The lid under each motor pod closes the room of the motor's controller, carries that controller and cools it. On two of the six pods it also holds a spray boom; we want one lid for all.

Datum: rotor axis, joint face z = 0.

- Pod: a ring face from 82.8 to 88.2 mm diameter, and three M3 threads at 37 mm radius, 120° apart, one at x +37.
- Controller: potted, bonded flat inside. It spans x −18 to 29 and y ±22, 12.8 mm tall below its sockets, with notches 10 mm wide through its full height at x 0 from y ±12 outward. It sheds about 24 W.
- Boom: hangs from two M4 screws at (0, ±17); 0.3 kg, up to 3.7 g.
- A drain valve and a vent plug, each for a 4 mm hole in a wall of 2.2 mm.

Sealed to IP65 against rain and spray. Overall depth below the joint: 12 mm at most. 12,000 a year.

24 W has to leave a sealed room, so the lid is the heat sink and must be metal. At 12,000 a year die casting in A380 gives the dish, bosses and groove in one shot; only the boom's holes are drilled and tapped.

The floor is 2.2 mm thick, flat for the controller, and the dish is 9 mm deep on the outside. An O-ring, 83 × 1 mm, lies in a groove 0.75 mm deep and is squeezed by a quarter. Outside the groove the rim still bears on the pod, metal on metal, and passes heat on.

The three M3 screws sit in wells, with 3 mm of metal under their heads. As these wells lie inside the O-ring, the screws need seals of their own.

The boom's bosses rise into the controller's notches, to 13 mm above the lid's outer face. Their M4 holes are blind, about 11 mm deep, so a pod without a boom stays tight. Drain and vent holes lie at (−27, ±14), beside the controller.

The model, in OpenSCAD:

```openscad
// Pod cover. The origin lies on the rotor's axis, 13 mm above the joint face, which is thus at z = -13 here.

$fn = 180;
eps = 0.01;

CAST_DRAFT = 2;
CLEAR_3 = 3.3;
PILOT_4 = 3.3;
WEEP_D = 4;
POD_D = 89;
POD_BOTTOM = -13;
COVER_BOTTOM = -22;
COVER_SCREWS = [[37, 0], [-18.5, 32], [-18.5, -32]];
BOOM_SCREW_Y = 17;
SIDES = [1, -1];

POD_R = POD_D / 2;
POD_DRAIN = [-27, 14];
POD_VENT = [-27, -14];
// an O-ring in the cover's rim, which still bears on the base and passes it the controller's heat
COVER_FLOOR = 2.2;
POD_RING = [83, 1];
POD_GROOVE = [1.5, 0.75];
BOOM_BOSS = [8.8, 13];
BOOM_THREAD = 8;

r = POD_R - 0.5;
step = POD_BOTTOM - 4;
middle = (POD_RING[0] + POD_RING[1]) / 2;
width = POD_GROOVE[0];
depth = POD_GROOVE[1];

outside = [
    [0, COVER_BOTTOM],
    [r - 6.5, COVER_BOTTOM],
    [r - 5, step],
    [r - 0.2, POD_BOTTOM - 2],
    [r, POD_BOTTOM]
];

// A round that rises from the origin, narrowing by the draft.
module rod(length, d, draft = 0) {
    cylinder(h = length, r1 = d / 2, r2 = d / 2 - length * tan(draft));
}

// A drilled hole that ends in the drill's point.
module blind(depth, d) {
    rotate_extrude()
        polygon([[0, -eps], [d / 2, -eps], [d / 2, depth], [0, depth + 0.3 * d]]);
}

module shell() {
    rotate_extrude()
        polygon(concat(outside, [
            [r - 6.6, POD_BOTTOM],
            [r - 8.4, COVER_BOTTOM + COVER_FLOOR],
            [0, COVER_BOTTOM + COVER_FLOOR]
        ]));
}

module ring_groove() {
    rotate_extrude()
        polygon([
            [middle - width / 2, POD_BOTTOM + eps],
            [middle - width / 2, POD_BOTTOM],
            [middle - width / 2 + 0.07, POD_BOTTOM - depth],
            [middle + width / 2 - 0.07, POD_BOTTOM - depth],
            [middle + width / 2, POD_BOTTOM],
            [middle + width / 2, POD_BOTTOM + eps]
        ]);
}

// The bosses hang from the joint face and stay inside the wall.
module screw_bosses() {
    intersection() {
        for (p = COVER_SCREWS)
            translate([p[0], p[1], POD_BOTTOM])
                mirror([0, 0, 1]) rod(8, 10, -CAST_DRAFT);
        translate([0, 0, POD_BOTTOM])
            mirror([0, 0, 1]) rod(8, 2 * r - 12, 12);
    }
}

module screw_holes() {
    for (p = COVER_SCREWS) {
        translate([p[0], p[1], POD_BOTTOM - 3])
            mirror([0, 0, 1]) rod(7, 6.2, -CAST_DRAFT);
        translate([p[0], p[1], POD_BOTTOM - 3 - eps])
            rod(3 + 2 * eps, CLEAR_3);
    }
}

module boom_bosses() {
    for (side = SIDES)
        translate([0, side * BOOM_SCREW_Y, COVER_BOTTOM + 1])
            rod(BOOM_BOSS[1] - 1, BOOM_BOSS[0], CAST_DRAFT);
}

module boom_holes() {
    for (side = SIDES)
        translate([0, side * BOOM_SCREW_Y, COVER_BOTTOM]) {
            translate([0, 0, -eps]) rod(BOOM_THREAD + eps, 4);
            blind(BOOM_THREAD + 2.1, PILOT_4);
        }
}

module weep_holes() {
    for (p = [POD_DRAIN, POD_VENT])
        translate([p[0], p[1], COVER_BOTTOM - eps])
            rod(COVER_FLOOR + 1, WEEP_D);
}

difference() {
    union() {
        shell();
        screw_bosses();
        boom_bosses();
    }
    ring_groove();
    screw_holes();
    boom_holes();
    weep_holes();
}
```
